Please design the piece that closes the rear end of the left-hand server rail. It stops the rail's middle member when the rail shuts, and it carries cable hardware behind the server. The server itself lands elsewhere, so expect hand forces and a kilogram or two of cable.

Take x rearward from the outer member's rear end, y up from mid-height, and z toward the server from the outer member's inner face.

- Outer member: holes for 3 mm rivets at x −6, y ±17.5, in a web that is flat to y ±21.7.
- Middle member, shut: rear edge at x −12, web at z 2.4 to 3.9.
- Rack post: anywhere from x 13 rearward, its edge reaching z 2.1.
- Server side: z 10.1.
- Cable bracket: hangs on two studs with a 5 mm shoulder and a 4 mm shank, 19 mm apart, at x 49, y 15 and −4.

It is for indoor use, handled with bare hands. 100,000 a year.

The fixing face is at z 0, but the piece has to pass the post above z 2.1, so it needs a step. I bend two feet down at 45° from a raised plate. The plate's underside is at z 2.6, which clears the post by 0.5 mm, and the feet end at the outer member's end, well ahead of any post.

The raised plate's front edge, 20 mm wide, stands at x −12. It overlaps the middle member's web by 1.3 mm and is the stop.

Behind the feet the plate widens to 48 mm. Flanges along its top and bottom stiffen it and rise to z 9.3, short of the server. The lower flange runs on as a short tongue. The stud holes are countersunk from the post side, so their tails finish 0.3 mm under the face. There are also two 3.5 mm holes at x 27.

It is 1.5 mm HC460LA from a progressive die, tumbled because hands reach here, then zinc plated.

The hand forces choose the steel. Between the feet and the flanges the plate is a flat neck 18 mm wide, and a 50 N push sideways at the rear edge, 58 mm behind it, puts 430 MPa there. S235 yields at 235 MPa, so from about 27 N. HC460LA yields at 460 MPa, so from about 53 N, and still takes the 1.2 mm bends.

The part in OpenSCAD (millimetres):

```openscad
/*
Rear tab left. Its feet lift it into the rack's opening, and its front edge stops the middle member.

x counts from the rail's front, so the outer member's rear end is at 647.
z counts from the raised plate's underside, 2.6 above the outer member's inner face.
*/

$fn = 96;
eps = 0.01;

T = 1.5;                // this sheet (HC460LA, for the neck behind the feet)
INNER_T = 1.2;          // the sheet that the studs' tails are made for
R = 1.2;                // inside radius
CORNER = R + T / 2;     // radius of the sheet's middle
OUTER_END = 647;
MIDDLE_END = 635;       // short of the rear post; the rear tab carries their outline on
RIVET = 3;
SINK = 0.6;
FIT = 0.1;
PIVOT = 4;
RIVET_Y = 17.5;
TAB_END = 705;
TAB_H = 48;
BAND_END = 682;
BAND_HOLES = [[674, 14.5], [674, -14.5]];
FOOT_END = 712;
FOOT_W = 4;
TAB_RIVETS = [for (s = [1, -1]) [(MIDDLE_END + OUTER_END) / 2, s * RIVET_Y]];
ARCH_W = 20;
ARCH_H = 2.6;
TAB_FEET = 42;
HANG_X = 696;           // studs for the cable bracket
HANG_PITCH = 19;
HANG_DROP = 5.5;
END_HOLE = 3.5;

wide = OUTER_END + 2;
edge = TAB_H / 2 - T - R;
bow = 2 * CORNER * sin(45);
slope = ARCH_H - 2 * CORNER + bow;      // rise and run of the feet's 45 degree flat
top = T + R + FOOT_W;

// points of an arc about c, from angle a to angle b
function arc(c, r, a, b) =
    let (n = ceil(abs(b - a) * $fn / 360))
    [for (i = [0 : n]) c + r * [cos(a + (b - a) * i / n), sin(a + (b - a) * i / n)]];

// extrudes a y-z profile along x
module along_x(from, to) {
    translate([from, 0, 0])
        rotate([90, 0, 90])
            linear_extrude(to - from)
                children();
}

module plate() {
    linear_extrude(T)
        offset(r = -0.8) offset(delta = 0.8)    // rounds the inner corners
            polygon(concat(
                [
                    [MIDDLE_END, -ARCH_W / 2], [OUTER_END, -ARCH_W / 2],
                    [OUTER_END, 1 - ARCH_W / 2], [wide, 1 - ARCH_W / 2],
                    [wide, -edge], [TAB_END, -edge]
                ],
                arc([TAB_END - 2, TAB_H / 2 - 2], 2, 0, 90),
                arc([BAND_END + 2 + 0.8, TAB_H / 2 - 0.8], 0.8, 90, 180),
                [
                    [BAND_END + 2, edge - 1], [BAND_END, edge - 1],
                    [BAND_END, edge], [wide, edge],
                    [wide, ARCH_W / 2 - 1], [OUTER_END, ARCH_W / 2 - 1],
                    [OUTER_END, ARCH_W / 2], [MIDDLE_END, ARCH_W / 2]
                ]
            ));
}

module foot() {
    upper = [ARCH_W / 2, -R];                                   // centres of the two bends
    lower = [ARCH_W / 2 + bow + slope, T - ARCH_H + R];
    along_x(MIDDLE_END, OUTER_END)
        polygon(concat(
            [[ARCH_W / 2 - T, T]],
            arc(upper, R + T, 90, 45),
            arc(lower, R, 225, 270),
            [[TAB_FEET / 2, T - ARCH_H], [TAB_FEET / 2, -ARCH_H]],
            arc(lower, R + T, 270, 225),
            arc(upper, R, 45, 90),
            [[ARCH_W / 2 - T, 0]]
        ));
}

module flange(end) {
    bend = [edge, T + R];
    along_x(wide, end)
        polygon(concat(
            [[edge - T, 0]],
            arc(bend, R + T, 270, 360),
            [[TAB_H / 2, top], [TAB_H / 2 - T, top]],
            arc(bend, R, 360, 270),
            [[edge - T, T]]
        ));
}

module tongue() {
    translate([0, T - TAB_H / 2, 0])
        rotate([90, 0, 0])
            linear_extrude(T)
                hull() {
                    translate([TAB_END - T, top - 3.5])
                        square([T, 3.5]);
                    for (z = [top - 3.5 + 1.5, top - 1.5])
                        translate([FOOT_END - 1.5, z])
                            circle(r = 1.5);
                }
}

module holes(points, d) {
    for (p = points)
        translate([p[0], p[1], -ARCH_H - eps])
            cylinder(h = 2 * ARCH_H + eps, d = d);
}

// stud holes, sunk from the underside
module stud_holes() {
    studs = [for (s = [1, -1]) [HANG_X, HANG_DROP + s * HANG_PITCH / 2]];
    sink_r = PIVOT / 2 + SINK + T - INNER_T;
    holes(studs, PIVOT + FIT);
    for (p = studs)
        translate([p[0], p[1], -eps])
            cylinder(h = sink_r + eps, r1 = sink_r + eps, r2 = 0);
}

difference() {
    union() {
        plate();

        // the feet
        foot();
        mirror([0, 1, 0]) foot();

        // the flanges
        flange(BAND_END);
        mirror([0, 1, 0]) flange(TAB_END);

        // the lower flange's tongue
        tongue();
    }
    holes(TAB_RIVETS, RIVET + FIT);
    holes(BAND_HOLES, END_HOLE);
    stud_holes();
}
```
